- Insulates the underside of an earthed steel lid above a space full of battery terminals, at up to 115 V DC.
- The space is 37.2 mm wide and runs across two batteries, 180 mm in all. The terminals lie up to 81 mm from the centre, 9.4 mm below the lid.
- Beside the space, the battery tops are 2.6 mm below the lid.
- A fuse knob in the space reaches to 4.6 mm below the lid.
- The lid goes on from above, over tray walls whose inner faces are 185.6 mm apart.
- A loose wire or receptacle may press against it. Flame-retardant material is required.
- Two per module, 4,000 a year.

The air gap of 9.4 mm is enough while everything stays in place. The liner is for a receptacle or wire that springs up.

Polycarbonate film, 0.5 mm thick, is tough enough for a tab's edge and leaves 4.1 mm above the fuse knob and 2.1 mm above the batteries. Painted steel alone would not do, since a sharp tab scratches paint.

At 50 mm wide it laps 6.4 mm over the batteries on each side of the space. Its 180 mm length reaches 9 mm past the outermost terminals, yet stays 2.8 mm inside each tray wall, so it cannot catch as the lid goes down. The film is self-adhesive and cut on a steel-rule die. Corners of 2 mm radius are less likely to peel.

The part in FreeCAD (millimetres):

```python
"""Bay liner."""

import FreeCAD as App
import Part
from FreeCAD import Vector

LINER, CORNER_R = (180, 50, 0.5), 2                 # over all tabs of a bay


def die_cut(length, width, thickness):
    pad = Part.makeBox(length, width, thickness, Vector(-length / 2, -width / 2, 0))
    upright = [e for e in pad.Edges if e.BoundBox.ZLength > thickness / 2]
    return pad.makeFillet(CORNER_R, upright)


result = die_cut(*LINER)
Part.show(result)
```
